Please design the plate that closes the top of a drone's centre frame, 56 mm above the lower plate. Positions are in mm from the centre, nose at −x.

- Six arm roots at 30°, 90° and on to 330°: four M4 bolts each, 105 and 180 out, 18 to either side.
- Frame walls at 0°, 60° and on: tabs 20 × 1.5, 180 out, centred 42 to either side.
- M4 posts: (−115, ±115), (95, ±115), (−200.5, ±36), (160.5, ±36).
- M5 from the leg bearers: (±146, ±32); a one-sided landing pushes each pair sideways with 7.4 kN.
- M3 for tray mounts (±44, ±86); 2.9 mm tapping screws for nose box (−208, ±66), (−278, ±92).
- Press-in fasteners, 4.2 shank: (±47, ±120), (±47, ±166), (137, 0), (162, 0).
- Cable grommets for 20 mm holes: (64, ±96).

A 156 mm round circuit board must lift out through the middle. Each arm can pull up with 165 N, 900 mm out. We need 30 a year.

At the outer bolts one arm brings 165 × 0.72 = 119 N m, which the two plates share as a push and a pull of about 2.05 kN, 58 mm apart. At an arm's tip the plate is 68 mm wide. Less two 4.5 mm holes and at 2 mm thick, that gives 2,050 / 118 = 17 MPa. The leg screws bear harder: 7,400 / (2 × 5 × 2) = 370 MPa, near where a hole in 6061-T6 starts to stretch, so that landing needs a test.

It is a flat piece with some eighty openings, so I laser-cut it. The outline follows the six roots and runs on to x = −288 to reach the nose box's screws. The centre well is 160 mm, 2 mm clear all round the board. 

The arms' low stress lets me take out weight: a 36 mm hole at each arm root, where the root covers it, and six more of 36 to 64 mm toward the nose.

CAD program (build123d, mm):

```python
"""Upper plate."""

import math
from build123d import *

ARM_ANGLES = (30, 90, 150, 210, 270, 330)
CLEAR = {3: 3.4, 4: 4.5, 5: 5.5, 6: 6.6}
PLATE_T, PLATE_R, PLATE_TIP = 2, 195, 34  # thickness, reach along an arm, half width there
ROOT_BOLTS = [(r, side * 18) for r in (105, 180) for side in (-1, 1)]  # along and across an arm
WALL_T = 1.5
WALL_AT = 180
TAB_L = 20
TAB_AT = 42
TAB_PLAY = 0.2
GROMMET_HOLE = 20
TONGUE = [(-186, 68), (-270, 102), (-288, 92)]  # the upper plate runs on under the nose
WELL_D = 160
LOOM_WAYS = [(64, -96), (64, 96)]
LIGHTENING = [([(-248, 0)], 64), ([(-112, 0)], 44), ([(x, side * y) for x, y in ((-248, 60), (-80, 118)) for side in (-1, 1)], 36)]  # in the upper plate
ROOT_HOLE_R, ROOT_HOLE_D = 142, 36  # lightening holes in both plates, covered by the arm roots
STANDOFF_D = 4.2
HATCH_X = -20
HATCH_OPEN = 110
PIN_AT = 163
TONGUE_T = 12
BLOCK_W = 20
BLOCK_SCREW_Y = 36
STOP_RISE = 3
BLOCK_FACE = -(TONGUE_T / 2 + STOP_RISE * math.sin(math.radians(HATCH_OPEN - 90))) / math.cos(math.radians(HATCH_OPEN - 90))  # edge of the hatch's hinge block, which stops the open hatch; the posts at y = ±36 take the screws of this block and of the lock's
BLOCK_SCREW_X = BLOCK_FACE - BLOCK_W / 2
CANOPY_POSTS = [(HATCH_X + end * (PIN_AT - BLOCK_SCREW_X), side * BLOCK_SCREW_Y) for end in (-1, 1) for side in (-1, 1)]
PACK_X = -10
DECK_OUTER_POSTS = [(PACK_X + end * 105, side * 115) for end in (-1, 1) for side in (-1, 1)]
SWITCH_SCREWS = [(137, 0), (162, 0)]
TRAY_DAMPERS = [(x, y) for x in (-44, 44) for y in (-86, 86)]
CONVERTER_Y = 143
CONVERTER_HOLES = [(x, y) for x in (-23, 23) for y in (-47, 47)]
CHIN_SCREWS = [(x, side * y) for x, y in ((-208, 66), (-278, 92)) for side in (-1, 1)]
LEG_X = 155
WEB_X = -9
WEB_SCREW_Y = 32


def sin(angle):
    return math.sin(math.radians(angle))


def cos(angle):
    return math.cos(math.radians(angle))


def turn(point, angle):
    return (point[0] * cos(angle) - point[1] * sin(angle), point[0] * sin(angle) + point[1] * cos(angle))


def both_sides(half):
    """An outline that is symmetric about the x axis, from its half at +y."""
    return [*half, *[(x, -y) for x, y in reversed(half)]]


def circles(points, diameter):
    """Round holes in the sketch that is open."""
    with Locations(*points):
        Circle(diameter / 2, mode=Mode.SUBTRACT)


FRAME_BOLTS = [turn(p, a) for a in ARM_ANGLES for p in ROOT_BOLTS]
WALL_ANGLES = [a - 30 for a in ARM_ANGLES]
PLATE_CORNERS = [turn((PLATE_R, side * PLATE_TIP), a) for a in ARM_ANGLES for side in (-1, 1)]
CONVERTER_FEET = [(y, side * CONVERTER_Y + x) for side in (-1, 1) for x, y in CONVERTER_HOLES]
WEB_SCREWS = [(end * (LEG_X + WEB_X), side * WEB_SCREW_Y) for end in (-1, 1) for side in (-1, 1)]


def frame_holes():
    """What both centre plates have: holes for the through-bolts, lightening holes, and slots for the side walls' tabs."""
    circles(FRAME_BOLTS, CLEAR[4])
    circles([turn((ROOT_HOLE_R, 0), a) for a in ARM_ANGLES], ROOT_HOLE_D)
    with Locations(*[Rot(0, 0, a) * Pos(WALL_AT, side * TAB_AT) for a in WALL_ANGLES for side in (-1, 1)]):
        Rectangle(WALL_T + TAB_PLAY, TAB_L + TAB_PLAY, mode=Mode.SUBTRACT)


with BuildPart() as plate:
    with BuildSketch() as flat:
        half = [p for p in PLATE_CORNERS if p[1] > 0][:-1]
        Polygon(*both_sides([*half, (TONGUE[0][0], TONGUE[0][1] + 14), *TONGUE[1:]]), align=None)
        fillet(flat.vertices(), 12)
        frame_holes()
        circles([(0, 0)], WELL_D)
        circles(LOOM_WAYS, GROMMET_HOLE)
        for points, diameter in LIGHTENING:
            circles(points, diameter)
        circles(DECK_OUTER_POSTS + CANOPY_POSTS, CLEAR[4])
        circles(TRAY_DAMPERS + CHIN_SCREWS, CLEAR[3])
        circles(WEB_SCREWS, CLEAR[5])
        circles(CONVERTER_FEET + SWITCH_SCREWS, STANDOFF_D)
    extrude(amount=PLATE_T)

result = plate.part
```
